- Keeps dust and grass off the electronics under a hatch in a drone's top plate.
- The hatch is a 140 mm square with 28 mm cut off each corner, an octagon 158 mm across its slanting sides. Leave 20 mm of free height over all of it for plugs and leads.
- Datum: hatch centre, upper face of the plate.
- Four M3 threaded posts stand under the plate at (±92, ±35), with clearance holes above them.
- A deck lies 40 mm above the plate, on 6 mm posts at (±114, ±73).
- A cable grommet 25 mm across sits at (0, 116).
- It carries no load beyond handling, and is taken off for access to the controller.
- Used outdoors; 200 a year.

This is a light shell with no load, so I vacuum form it from 2 mm ABS and trim it. An injection mould would be hard to justify at 200 a year.

The shape follows the hatch: eight walls, 172 across at the foot, rising to a hipped roof 33 high. That stays 7 mm under the deck, and still leaves about 23 mm inside above the hatch's edge. The walls lean by 3 degrees so that the shell leaves its tool, and outer edges are rounded to 3 mm so that the sheet isn't drawn thin over a sharp corner. I allow for 1.7 mm in the walls and 1.8 in the flange after drawing.

The flange is 11 mm wide, enough for the screws at x = ±92, 6 mm out from the wall's foot. It ends at 97, clear of grommet and deck posts.

The part in build123d (millimetres):

```python
"""Cover."""

import math
from build123d import *

CLEAR = {2.5: 2.9, 3: 3.4, 4: 4.5}
COVER_POSTS = [(x, y) for x in (-92, 92) for y in (-35, 35)]
COVER_HALF, COVER_CUT, COVER_SHOULDER, COVER_H = 86, 32, 21, 33
COVER_CROWN, COVER_DRAFT = 43, 3
COVER_FLANGE, COVER_EDGE = 11, 3
COVER_FLANGE_T = 1.8
COVER_T = 1.7


def sin(angle):
    return math.sin(math.radians(angle))


def cos(angle):
    return math.cos(math.radians(angle))


def tan(angle):
    return math.tan(math.radians(angle))


DOWN = (Align.CENTER, Align.CENTER, Align.MAX)


def outline(*corners):
    """A polygon; a third number rounds its corner."""
    with BuildSketch() as face:
        Polygon(*[c[:2] for c in corners], align=None)
        for x, y, radius in (c for c in corners if len(c) > 2):
            fillet(face.vertices().sort_by_distance((x, y, 0))[0], radius)
    return face.sketch


def octagon(half, cut, *radius):
    quarter = [(half, half - cut), (half - cut, half)]
    return outline(*[(x * cos(a) - y * sin(a), x * sin(a) + y * cos(a), *radius) for a in (0, 90, 180, 270) for x, y in quarter])


def along_z(sketch, start, end, mode=Mode.ADD):
    extrude(Plane.XY.offset(start) * sketch, end - start, dir=(0, 0, 1), mode=mode)


def bore(places, out, d, depth, lead=0):
    """Holes from faces that look toward 'out', with a chamfer of 'lead'."""
    with Locations(*[Plane(p, z_dir=out) for p in places]):
        Cylinder(d / 2, depth, align=DOWN, mode=Mode.SUBTRACT)
        if lead:
            Cone(d / 2, d / 2 + lead, lead, align=DOWN, mode=Mode.SUBTRACT)


def cover_dome(inset, base):
    """Eight walls and a hipped roof, so far inside the cover's skin."""
    slope = (COVER_H - COVER_SHOULDER) / (COVER_HALF - COVER_CROWN)
    shoulder = COVER_HALF - COVER_SHOULDER * tan(COVER_DRAFT)
    levels = [(base, COVER_HALF - base * tan(COVER_DRAFT) - inset), (COVER_SHOULDER - inset * (1 - slope), shoulder - inset), (COVER_H - inset, COVER_CROWN - inset * slope / 2)]
    with BuildPart() as dome:
        loft([Plane.XY.offset(z) * octagon(half, half * COVER_CUT / COVER_HALF) for z, half in levels], ruled=True)
        fillet(dome.edges().filter_by_position(Axis.Z, base + 1, COVER_H), COVER_EDGE - inset)
    return dome.part


def cover_flange():
    half = COVER_HALF + COVER_FLANGE
    return octagon(half, half * COVER_CUT / COVER_HALF, COVER_FLANGE)


with BuildPart() as cover:
    along_z(cover_flange(), 0, COVER_FLANGE_T)
    add(cover_dome(0, 0))
    add(cover_dome(COVER_T, -1), mode=Mode.SUBTRACT)
    bore([(x, y, COVER_FLANGE_T) for x, y in COVER_POSTS], (0, 0, 1), CLEAR[3], COVER_FLANGE_T)

result = cover.part
```
